The slew gearbox of a palletizer drives a large toothed ring. Tooth play must be set at assembly, and this part, between gearbox and column flange, does it.

- The flange is 25 mm thick, with a 140 mm through bore and four M10 threads on a 165 mm circle. That circle's centre lies 1 mm from the bore's, along the ring's tangent, and two of the threads lie on the line through both centres.
- The gearbox has a 130 mm spigot, 30 mm long, under a 184 mm flange with 11 mm holes.
- The gearbox must shift 0.4 mm toward or away from the toothed ring, with its screws in place but loose. A hand tool has to move it.
- Tightening the four screws must lock the setting.
- The pinion's teeth push with up to 15.6 kN.

A ring with its bore off centre turns a coarse rotation into a fine shift. The bore is 1 mm eccentric, so 25° of turn moves the gearbox 1 × sin 25° = 0.42 mm.

The body is 139.8 mm in the 140 mm bore, free to turn until clamped, and 19 mm deep, so it stays inside the flange. Its wall is 3.9 mm at the thinnest. The 190 × 6 mm collar lies between gearbox and flange, where the screws clamp it.

Four curved slots let the ring turn 25° each way around the screws. They are 13 mm wide: 10 for the screw, and on each side 1 for the offset centre and 0.5 to spare. Four notches in the rim take a hook spanner, and they reach beyond the gearbox's flange.

It is turned from C45 hollow bar, then the offset bore, slots and notches are milled.

The part in CadQuery (millimetres):

```python
"""Eccentric ring. Carries the slew gearbox. It is turned to set the mesh, and then clamped by the gearbox's screws."""

import math

import cadquery as cq

LEAD_IN = 0.5
BOX_SPIGOT = 130
BOX_CIRCLE = 165
ECCENTRIC, ECCENTRIC_SEAT, ECCENTRIC_COLLAR, ECCENTRIC_TURN = 1, (140, 19), (190, 6), 25  # moves the pinion 0.4 in or out
ECCENTRIC_SLOT, ECCENTRIC_NOTCH, ECCENTRIC_PLAY = 13, (10, 6), 0.2  # for the gearbox's screws, for a hook spanner, and to turn freely until clamped


ECCENTRIC_OUTSIDE = [(ECCENTRIC_SEAT[0] / 2 - 1, -ECCENTRIC_SEAT[1]), ((ECCENTRIC_SEAT[0] - ECCENTRIC_PLAY) / 2, 1 - ECCENTRIC_SEAT[1]),
                     ((ECCENTRIC_SEAT[0] - ECCENTRIC_PLAY) / 2, 0), (ECCENTRIC_COLLAR[0] / 2, 0)]


def polar(r, angle):
    return r * math.cos(math.radians(angle)), r * math.sin(math.radians(angle))


def eccentric_slots():
    inner, outer = (BOX_CIRCLE - ECCENTRIC_SLOT) / 2, (BOX_CIRCLE + ECCENTRIC_SLOT) / 2
    slots = cq.Workplane("XY")
    for k in range(4):
        start, middle, end = 90 * k - ECCENTRIC_TURN, 90 * k, 90 * k + ECCENTRIC_TURN
        slots = (
            slots.moveTo(*polar(outer, start))
            .threePointArc(polar(outer, middle), polar(outer, end))
            .tangentArcPoint(polar(inner, end), relative=False)
            .threePointArc(polar(inner, middle), polar(inner, start))
            .tangentArcPoint(polar(outer, start), relative=False)
            .close()
        )
    return slots


def bore_cutter(d, top, depth):
    """A bore with its lead-in, from the face at top."""
    return (
        cq.Workplane("XZ")
        .polyline([(0, top), (d / 2 + LEAD_IN, top), (d / 2, top - LEAD_IN), (d / 2, top - depth), (0, top - depth)])
        .close()
        .revolve(360, (0, 0), (0, 1))
    )


d, t = ECCENTRIC_COLLAR
notches = (
    cq.Workplane("XY")
    .polarArray(d / 2, 45, 360, 4)
    .slot2D(2 * ECCENTRIC_NOTCH[1], ECCENTRIC_NOTCH[0])
    .extrude(t)
)
ring = (
    cq.Workplane("XZ")
    .polyline([(0, -ECCENTRIC_SEAT[1]), *ECCENTRIC_OUTSIDE, (d / 2, t), (0, t)])
    .close()
    .revolve(360, (0, 0), (0, 1))
    .cut(bore_cutter(BOX_SPIGOT, t, t + ECCENTRIC_SEAT[1]).translate((0, ECCENTRIC, 0)))
    .cut(eccentric_slots().extrude(t))
    .cut(notches)
)

result = ring
```
